The sheet-steel grille panel at each end of a warehouse vehicle has an opening through which a mechanic can look into the bay. Please design the pane that closes it.

Datum: the middle of the opening's lower edge, x sideways, z up.

- Opening: the lower edge rises to z = 4 at x = ±35 and to z = 26 at x = ±60; the sides run straight up from there to a level top at z = 69.
- The pane sits behind the panel, in a recess of the wall from z = -6 to z = 74, 10 deep.
- The panel's air slots begin at x = ±97 and must stay free.

There is no load beyond a push with a finger. The air is dry, with jute dust. The panel is painted steel and comes off for service with the pane on it. Twelve a year.

A flat, clear pane is all that is needed, so it is cut by laser from 3 mm acrylic sheet. The laser leaves a clean edge and needs no tool, which suits twelve a year.

The pane doesn't follow the opening's slanted corners. A plain rectangle of 156 × 76 covers them and gives more area for glue. It is glued to the panel's back, so nothing shows in front and pane and panel come off together.

The width leaves a glue strip of 18 on each side and ends 19 short of the air slots. Height is tighter: the recess is 80 high, and the pane leaves 2 free above and below. At the top it overlaps the opening by 3 and at the lowest point by 4, so the side strips do most of the holding. The corners are rounded to 4.

CAD program (CadQuery, mm):

```python
"""Fascia window. x runs sideways and y up from the floor: the brief's datum lies at y = 186. z is the thickness; the face at z = 3 is glued to the panel."""

import cadquery as cq

result = (
    cq.Workplane("XY", origin=(0, (182 + 258) / 2, 0))
    .rect(2 * 78, 258 - 182)
    .extrude(3)
    .edges("|Z")
    .fillet(4)
)
```
